The brush deck and the squeegee of a floor scrubber are each raised by a linear actuator, yet must ride over an uneven floor by themselves. A pair of these parts joins each actuator's rod to the steel plate below it.

- Datum: the top of that plate. The rod comes straight down; it is 20 mm thick and ends 10 mm beyond the centre of its pin.
- The 6 mm pin passes through both parts of a pair, with 30 mm between its head and its nut.
- When the actuator lifts, the pin's centre is 32 mm above the plate.
- In work the plate must be free to move 10 mm up and 10 mm down without moving the rod.
- The actuator pulls with up to 1,500 N on a pair.
- Splashes of water and detergent.
- 1,200 a year.

The float decides the shape: a flat eye with an upright slot instead of a hole. The slot is 6.3 mm wide and 26.3 mm long, which gives the 6 mm pin 20 mm of travel. At its lower end the pin stands 11.85 mm above the plate, so the rod's tip still clears the plate by almost 2 mm.

I cut the lug from 4.76 mm S235 by laser. Two of them inside the pin's 30 mm leave 20.5 mm for the 20 mm rod. Each takes 750 N: 750 / (6 x 4.76) = 26 MPa under the pin, and 750 / (2 x 8.85 x 4.76) = 9 MPa in shear through the 8.85 mm above the slot.

The foot is a straight edge, 26 mm wide, for welding to the plate. A pin through both slots lines the pair up while it is welded. The upper corners are rounded to 10 mm. Bare S235 would rust under the splashes, so the pair is painted together with its plate after welding.

The model, in build123d:

```python
"""Actuator lug. The pin lifts at the top of the slot. In work it stands in the middle, and deck and squeegee follow the floor 10 mm each way."""

from build123d import *

DOWN = (Align.CENTER, Align.CENTER, Align.MAX)
CUT = Mode.SUBTRACT
PLATE = 6.35
FORK_T = 4.76
LUG_W = 28
RAM_LUG = 32
RAM_EYE = 6.1
RAM_FLOAT = 20


def lifted(places, by):
    return [place * Pos(0, 0, by) for place in places]


def outline(plane, corners):
    """A polygon on a plane; a corner with a third number is rounded to that radius."""
    with BuildSketch() as sketch:
        points = [c[:2] for c in corners]
        area = sum(a[0] * b[1] - a[1] * b[0] for a, b in zip(points, points[1:] + points[:1]))
        Polygon(*(points if area > 0 else points[::-1]), align=None)
        for x, y, *radius in corners:
            if radius and radius[0]:
                fillet(sketch.vertices().sort_by_distance((x, y, 0))[0], radius[0])
    return plane * sketch.sketch


def slot(place, length, width, turn=0):
    with BuildSketch() as sketch:
        SlotOverall(length, width, rotation=turn)
    return place * sketch.sketch


def mirrored(half, axis=0):
    """The corners of one half, and their mirror images in the first or second coordinate."""
    return [*half, *(tuple(-v if k == axis else v for k, v in enumerate(c)) for c in half[::-1])]


def drill(places, diameter, depth=12, start=1):
    """Holes under the places, begun a little outside."""
    with Locations(*lifted(places, start)):
        Cylinder(diameter / 2, depth + start, align=DOWN, mode=CUT)


def lug(width, holes, diameter, gauge=PLATE):
    """A flat eye that is welded on by its foot, at y = 0."""
    with BuildPart() as part:
        top = holes[-1] + 12
        extrude(outline(Plane.XY, mirrored([(width / 2, 0), (width / 2, top, 10)])), gauge / 2, both=True)
        drill([Pos(0, h, gauge / 2) for h in holes], diameter)
    return part.part


with BuildPart() as part:
    add(lug(LUG_W - 2, [RAM_LUG], RAM_EYE, FORK_T))
    extrude(slot(Pos(0, RAM_LUG - RAM_FLOAT / 2), RAM_FLOAT + RAM_EYE + 0.2, RAM_EYE + 0.2, 90), FORK_T, both=True, mode=CUT)

result = part.part
```
